- Keeps a battery pack in its bay when the robot is tipped or carried upside down, and gives loose motor leads a smooth path above it.
- Datum: bay floor on the robot's centre line, above the wheel axle; x to the rear, z up, mm.
- Pack: 31.5 x 31 x 14.4 high, 30 g, centred at x -16. Walls at y ±16.1 and x -32.1.
- Its two leads leave the rear face at y ±6, z 8.2.
- Studs free to hold on to, 4.88 across and 1.7 high: on the floor at x 4, y ±12; on the side walls at x -20, y ±20, z 12.8. The wall studs lie in gaps 8.2 long between other bricks.
- A circuit board hangs at z 25.6, pressed on four pegs, and is pulled off before the cover is opened; leads 1.3 thick pass beneath it.
- Opened by hand to change the pack. One a year.

The pack is boxed in on three sides, so the cover has to close the top and the rear. I make it one PA12 print: a flat lid 1.2 mm thick, two ears and two posts. It is printed on its lid with the sockets open upward.

The lid's underside is at z 14.8, 0.4 mm above the pack, so a slightly swollen cell is not pinched. Its top is plain, for the leads to slide on.

The ears reach out through the gaps in the side walls and grip one stud each. They are 7.8 mm long in gaps of 8.2. The posts stand on the two floor studs, 0.35 mm behind the pack, and stop it from sliding back. They are square tubes, 7.8 mm outside and 4.8 mm inside, and the 16.2 mm between them lets both battery leads out.

Four studs hold 30 g easily, even upside down, and still let go to a firm pull. That rests on studs 0.08 mm larger than their sockets, and a PA12 print can stray by more. So each socket is tried on a stud before the cover is used: a tight one is scraped out, and if one is loose the cover is printed again with a smaller SOCKET_D.

The model, in FreeCAD:

```python
"""Battery cover. A smooth lid, its underside on z = 0: two ears grip studs of the side walls, and two posts behind the pack grip studs of the deck."""

import FreeCAD as App
import Part
from FreeCAD import Vector

M = 8.0  # stud pitch
PLAY = 0.2  # elements are this much under the grid
WIDE = M - PLAY
PLATE_H, BRICK_H = 3.2, 9.6
ROOF = 1.2
SOCKET_D = 4.8  # toy-brick stud socket
GRIP_H = PLATE_H - ROOF  # depth of a socket
SIDE_Y = 2.5 * M
FACE_Y = SIDE_Y + M / 2
Z_TIE = BRICK_H + PLATE_H
Z_END = Z_TIE + PLATE_H
Z_SILL = Z_END + BRICK_H
Z_BEARING = Z_SILL + PLATE_H
Z_DECK = Z_BEARING + BRICK_H + PLATE_H
Z_WALL = Z_DECK + 2 * PLATE_H
Z_TOP = Z_WALL + BRICK_H
BAY = 4 * M  # the pack fills the front half of the body, so that it loads the nose wheels
BATTERY_X, Z_BATTERY = -BAY / 2, Z_DECK + PLATE_H
Z_LID = Z_TOP + GRIP_H  # underside of the battery cover
EAR_X, POST_X, POST_Y = -2.5 * M, M / 2, 1.5 * M  # the studs that hold the cover


def box(length, width, height, x, y, z=0):
    """A box centred on x, y, with its low side at z."""
    return Part.makeBox(length, width, height, Vector(x - length / 2, y - width / 2, z))


post = Z_LID - Z_BATTERY
lid = box(BAY + M - PLAY, BAY - PLAY, ROOF, M / 2 + BATTERY_X, 0)
solids = [box(WIDE, 2 * FACE_Y - PLAY, ROOF, EAR_X, 0)]
sockets = []
for side in (1, -1):
    for x, y, depth in ((EAR_X, side * SIDE_Y, GRIP_H), (POST_X, side * POST_Y, post)):
        solids.append(box(WIDE, WIDE, depth, x, y, -depth))
        sockets.append(box(SOCKET_D, SOCKET_D, depth, x, y, -depth))

result = lid.multiFuse(solids).cut(sockets).removeSplitter()
Part.show(result)
```
